The control header is a sheet cover across the top of a refrigerator's face. It weighs about 2.5 kg and comes off for service. At each end it needs something on the cabinet to screw to.

Datum: the cabinet's front face, midway between the two screws. The header's end wall runs forward from there for 50 mm, and your piece must touch its inner side. The screws are 4.2 mm tapping screws, driven sideways through that wall 28 mm ahead of the face, 45.5 above and 45.5 below the datum.

Behind you is a flat steel flange, 0.76 thick and 41 wide, inward from the cabinet's side. The left end wall also has openings for an alarm socket, between 12 and 33 ahead of the face and up to 31 above and below the datum. Keep these free.

One shape should serve both ends: 4,000 a year.

One bend solves it: a leg flat on the cabinet's flange, and a leg forward along the header's wall. It is laser cut from DC01, spot welded to the flange and coated with the shell.

The sheet is 1.52 thick, twice the flange behind it, because a 4.2 tapping screw that comes out for service needs about a full turn of thread. The holes are 3.2.

The rear leg is 18 wide, enough for the welds. The forward leg is 37 long, which leaves 9 beyond the screws. Its middle is cut away over 73 mm of height from 10 mm forward, so two tabs 18 high remain and the socket's openings stay clear. The strip left along the bend keeps both tabs in one piece, at the right distance.

It is the same above and below its middle, so turned over it fits the other end.

CAD program (OpenSCAD, mm):

```openscad
// Header lug.

$fn = 96;

PLATE = 1.52;
FRONT = 50;
LUG_X = 28;
LUG_PITCH = 91;
PILOT = 3.2;

// Rectangle from the origin, with its corner there rounded.
module corner(w, h, r) {
    hull() {
        translate([r, r]) circle(r);
        translate([w - 1, 0]) square([1, h]);
        translate([0, h - 1]) square([w, 1]);
    }
}

// Sheet t thick, bent into an L along x and y, centred on z. Inner radius: t.
module fold(w, h, t, length) {
    linear_extrude(length, center = true)
        difference() {
            corner(w, h, 2 * t);
            translate([t, t]) corner(w, h, t);
        }
}

module block(x0, x1, y0, y1, z0, z1) {
    translate([x0, y0, z0]) cube([x1 - x0, y1 - y0, z1 - z0]);
}

module pierce(d, reach = 6) {
    rotate([90, 0, 0]) cylinder(d = d, h = 2 * reach, center = true);
}

difference() {
    fold(LUG_X + 9, 18, PLATE, LUG_PITCH + 18);
    block(10, FRONT, -1, 3, 9 - LUG_PITCH / 2, LUG_PITCH / 2 - 9);
    for (s = [-1, 1])
        translate([LUG_X, 0, s * LUG_PITCH / 2]) pierce(PILOT);
}
```
